Two ropes pull a hose trolley along a boom, and this part links them to the trolley. Take the middle of the boom's underside as zero, x sideways and z up. The boom fills x ±40 above zero, and the trolley's rail fills x ±20 down to z −40. Under the rail the trolley has a flat end face, square to its travel, with M6 threads at x ±14, z −62. In front of this face the trolley's web, 6 thick, comes down through the rail's slot to z −44. The ropes end in M6 studs at x −90, z 60 and 80; each is tensioned to 300 N, in opposite directions. A spring balancer, 38 wide, also hangs here by an M6 screw at x −120, z 40, and weighs 36 N with its hoses. The air is dusty, and 150 are wanted each year.

All fixings can lie in one plane square to the travel, so a flat plate does the job without a bend: 8 mm S235, laser cut and zinc plated.

Its shape steps round the boom. A foot under the rail takes the two trolley screws, an upright 22 wide climbs beside the boom, and a head at the top holds ropes and balancer. It stays 5 mm clear of rail and boom, and 1 mm under the trolley's web.

Normally the two ropes nearly cancel. The worst case is one slack rope, when 300 N acts at z 80, 125 mm above the upright's foot. That bends it to 300 × 125 / (22 × 8² / 6) = 160 MPa, under the 235 MPa yield.

The rope holes are plain, 6.6 mm, so a nut on each side of the plate can set the tension. The balancer's hole is tapped M6. At x −120 the balancer hangs 34 mm clear of the upright.

The part in CadQuery (millimetres):

```python
"""Tow bracket, drawn flat: x and zero are the brief's, y is its height z, and the thickness runs along z from the trolley's end face at 0."""

import cadquery as cq

CLEARANCE = {3: 3.4, 4: 4.5, 5: 5.5, 6: 6.6, 8: 9, 10: 11, 12: 13.5, 16: 17.5, 20: 22}

POST_W = 140
POST_H = 2760
BOOM_H = 120
BOOM_Z = POST_H - BOOM_H - 10
SHEAVE_RISE = 20
ROPE_X = -POST_W / 2 - SHEAVE_RISE
TOW_Z = {"home": BOOM_Z + BOOM_H / 2, "out": POST_H - 50}
TOW_T, TOW_CORNER = 8, 3
TOW_BRACKET = [(25, -75), (25, -45), (-45, -45), (-45, 92), (-134, 92), (-134, 28), (-67, 28), (-67, -75)]
TOW_SCREWS, BALANCER_EYE = [(-14, -62), (14, -62)], (-120, 40)
TOW_ROPES = [(ROPE_X, z - BOOM_Z) for z in TOW_Z.values()]

bracket = (
    cq.Workplane("XY")
    .polyline(TOW_BRACKET)
    .close()
    .extrude(TOW_T)
    .edges("|Z")
    .fillet(TOW_CORNER)
)

bracket = (
    bracket.faces(">Z")
    .workplane(origin=(0, 0, TOW_T))
    .pushPoints(TOW_SCREWS + TOW_ROPES)
    .hole(CLEARANCE[6])
)

# M6 thread, through
bracket = (
    bracket.faces(">Z")
    .workplane(origin=(0, 0, TOW_T))
    .pushPoints([BALANCER_EYE])
    .hole(6)
)

result = bracket
```
